The toothed belt of a wafer slide needs side guides on its pulleys. One design serves three places in each machine, so we need 180 a year.

The pulley is aluminium. Its toothed rim is 18.6 mm in diameter and 7.5 mm wide. Measured outward from the rim's end face, a plain spigot of 15.04 mm diameter follows. It is 1.5 mm long in two of the places and 5 mm long in the third. The spigot is hollow: under the guide, a ball bearing 11 mm across is bonded into a seat of 11.04 mm.

The belt is 6 mm wide and 0.8 mm thick over its teeth, so its back runs at 20.2 mm diameter. When centred it keeps 0.75 mm from each end of the rim. It may wander until it touches the guide, and must neither climb over it nor be scraped by it.

The guide turns with the pulley at up to 150 rpm in both directions, and must not work loose. Cleanroom, 20 to 25 °C.

A plain ring beside the rim is enough to stop a wandering belt. It is turned from 6061 aluminium, 22 mm across and 1.5 mm thick, so it ends flush with the shorter spigots and fits all three places.

The outside stands 0.9 mm above the belt's back, so the belt cannot ride over it. On the belt's side the face is flat up to the rim's 18.6 mm diameter and then falls back by 0.4 mm. The belt's edge meets a slope, not a sharp corner.

The 15 mm bore is pressed onto the 15.04 mm spigot and needs no screw. Even if the spigot gave way not at all, the ring's bore would be stretched with 0.04 / 15 x 69,000 = 184 MPa, below the 276 MPa at which 6061-T6 yields. In fact ring and hollow spigot share the 0.04 mm about equally, and the bearing's seat closes by about 0.02 mm, to 11.02 mm. The 11 mm bearing still enters, but the ring must be pressed on before the bearing is bonded in, or it would squeeze the bearing. The bore's edge on the belt's side is bevelled by 0.15 mm, which starts the ring squarely on the spigot.

The part in CadQuery (millimetres):

```python
"""Slide flange."""

import math
import cadquery as cq

BELT_PITCH = 2
BELT_CORD = 0.25


def tip_radius(teeth):
    return round(teeth * BELT_PITCH / math.tau - BELT_CORD, 2)


SMALL_TEETH = 30
FLANGE_T = 1.5
SMALL_SPIGOT = 15
FLANGE_RISE, FLARE = 1.5, 0.4


def flange_radius(teeth):
    return round(tip_radius(teeth) + FLANGE_RISE)


def flange_profile(teeth, spigot):
    hole, tip, rim = spigot / 2, tip_radius(teeth), flange_radius(teeth)
    return [(hole + 0.15, 0), (tip, 0), (rim, FLARE), (rim, FLANGE_T), (hole, FLANGE_T), (hole, 0.15)]


teeth = SMALL_TEETH
spigot = SMALL_SPIGOT

result = (
    cq.Workplane("XZ")
    .polyline(flange_profile(teeth, spigot))
    .close()
    .revolve(360, (0, 0, 0), (0, 1, 0))
)
```
